A vacuum lifter for stone slabs turns its load through 90 degrees on a beam that hangs in two bearings, and this part is the fixed outer ring of one of them. Measured from the bearing's axis, it surrounds an acetal journal 76.4 mm in diameter and 66.6 mm long, which has a 90 mm steel flange on each end and needs 0.6 mm of play across and along to swell; above, it hangs from a steel flat-bar leg, 40 mm along the axis and 25 mm across, whose end face lies 43 mm from the axis. The load is up to 9.1 kN, nearly straight down, turning is slow, the place is wet and gritty, and 600 are needed a year.

The ring has to join a steel leg and give the journal a true bore, so it is turned from S355 tube, which welds well. Welding pulls the bore, so the two hubs of a hanger are finished in line afterwards.

The play fixes the inside: bore 77 mm, length 66 mm. An outside of 90 mm is flush with the flanges and leaves a 6.5 mm wall. Direct tension in its two sides is 9,100 / (2 × 6.5 × 66) = 11 N/mm²; the leg's pull bends the ring as well, and that governs. Reckoned roughly, as a ring pulled at two opposite points, it takes 0.318 × 9,100 × 41.75 = 121,000 N mm, which on a wall section of 66 × 6.5² / 6 = 465 mm³ makes 260 N/mm², under the 355 at which S355 yields, but only where the wall is whole.

A flat milled 43 mm from the axis is 26.5 mm wide, just enough for the 25 mm leg, and still leaves 4.5 mm of wall under it. The moment peaks there too, and on 66 × 4.5² / 6 = 223 mm³ it makes 543 N/mm², past yield. The leg welded on stiffens 40 mm of the length, but the bare ends beyond it aren't shown to hold. So the flat, drawn along the whole ring, must change: milled only 46 mm long, it is covered by the leg and its welds, and the ends keep their 6.5 mm. Chamfers of 0.8 mm at the ends lead the journal in.

CAD program (FreeCAD, mm):

```python
"""Hub. The bearing's axis is z, with the origin at mid-length; the leg's seat faces +y, which is up in use."""

import FreeCAD as App
import Part
from FreeCAD import Vector

HUB_D = 90
HUB_BORE = 77
HUB_LENGTH = 66
HUB_FLAT = 43


def disc(d, z0, z1):
    return Part.makeCylinder(d / 2, z1 - z0, Vector(0, 0, z0))


def block(xs, ys, zs):
    return Part.makeBox(xs[1] - xs[0], ys[1] - ys[0], zs[1] - zs[0], Vector(xs[0], ys[0], zs[0]))


hub = disc(HUB_D, -HUB_LENGTH / 2, HUB_LENGTH / 2)
hub = hub.cut(disc(HUB_BORE, -HUB_LENGTH / 2, HUB_LENGTH / 2))
hub = hub.makeChamfer(0.8, [e for e in hub.Edges if isinstance(e.Curve, Part.Circle)])
hub = hub.cut(block((-HUB_D, HUB_D), (HUB_FLAT, HUB_D), (-HUB_LENGTH, HUB_LENGTH)))  # seat of the leg

result = hub
Part.show(result)
```
